- Short end wall of an open cage that holds a 13 kg battery on a drone.
- It stands between two side walls, whose inner faces are 61 mm to each side of the middle. They are 108 mm high.
- Behind it, in the corners, are posts 10 mm square, centred 56 mm from the middle. Each has M4 threads at 17 and 91 mm above the lower edge.
- Also behind it is the cage's floor, whose top is 9 mm above the lower edge. The battery stands on it and covers its windows. The whole cage leans 10° sideways.
- A strap 25 mm wide loops round the wall's top edge in the middle and pulls upward with up to 130 N.
- The posts stop the battery lengthwise, so it does not push on this wall.
- Every gram flies; rain must not stay in.
- 240 a year.

This wall only ties two posts together and gives the strap something to hold, so it can be mostly hole. I cut it by laser from 3 mm 6061-T6, flat, with no bends.

It is 121.7 mm wide, which leaves 0.15 mm to each side wall, and as high as they are. A window of 82 x 68 mm with 8 mm corners saves weight and lets the strap through.

The window does not drain the cage: its lower edge is 11 mm above the floor, and below that, rain would have only the narrow joints to leave by. So the lower rail has an 8 mm hole beside each post. It is centred level with the floor's top, so its upper half is open to the cage and is widest right at the floor. One of the two holes is always at the low side.

No hole in this wall can empty the cage: it leans, so the last water lies along the low side wall, and there a post stands behind this one. The drain hole ends at the post's inner face, 10 mm from the side wall, so 10 x tan 10° = 1.8 mm of water stays there. Before the cage is made, its floor needs a notch beside each post, 10 mm long along the side wall and 5 mm deep. The battery's rounded corners leave the notches open, and two of them are always at the low side. I ask the floor's designer for them. The floor doesn't have them yet, and until it does, that last water stays in.

The frame that remains is about 20 mm wide all round. Along the top it acts as a beam on edge. Between screws 112 mm apart, 130 N in the middle makes 3.6 N m. A section of 3 x 20 mm has a modulus of 200 mm³, so the stress is 18 MPa.

Four 4.5 mm holes match the posts' threads.

The part in FreeCAD (millimetres):

```python
"""Cage end, drawn lying flat: x runs across the cage from the middle, y up from the lower edge."""

import FreeCAD as App
import Part
from FreeCAD import Vector

CLEAR = {3: 3.4, 4: 4.5, 5: 5.5, 6: 6.6, 8: 9, 12: 13}
CAGE_WIDE = 128
CAGE_HIGH = 108
CAGE_T = 3
CAGE_RAIL = 20
CAGE_CORNER = 8
TAB_PLAY = 0.3
CORNER_POST = 10
END_SCREWS_Z = (17, 91)
CORNER_Y = CAGE_WIDE / 2 - CAGE_T - CORNER_POST / 2
FLOOR_TOP = 9
DRAIN_D = 8
DRAIN_Y = CORNER_Y - CORNER_POST / 2 - DRAIN_D / 2  # the hole ends at the post's inner face


def rounded_plate(wide, high, radius, low):
    """A plate centred on x, its lower edge at y = low, with rounded corners."""
    plate = Part.makeBox(wide, high, CAGE_T, Vector(-wide / 2, low, 0))
    corners = [e for e in plate.Edges if e.BoundBox.ZLength > CAGE_T / 2]
    return plate.makeFillet(radius, corners)


end = rounded_plate(CAGE_WIDE - 2 * CAGE_T - TAB_PLAY, CAGE_HIGH, 2, 0)
cuts = [rounded_plate(CAGE_WIDE - 2 * CAGE_T - 2 * CAGE_RAIL, CAGE_HIGH - 2 * CAGE_RAIL, CAGE_CORNER, CAGE_RAIL)]
for y in (-CORNER_Y, CORNER_Y):
    for z in END_SCREWS_Z:
        cuts.append(Part.makeCylinder(CLEAR[4] / 2, CAGE_T, Vector(y, z, 0)))
# rain leaves through the upper halves, which are widest at the floor's top
for y in (-DRAIN_Y, DRAIN_Y):
    cuts.append(Part.makeCylinder(DRAIN_D / 2, CAGE_T, Vector(y, FLOOR_TOP, 0)))

result = end.cut(cuts)
Part.show(result)
```
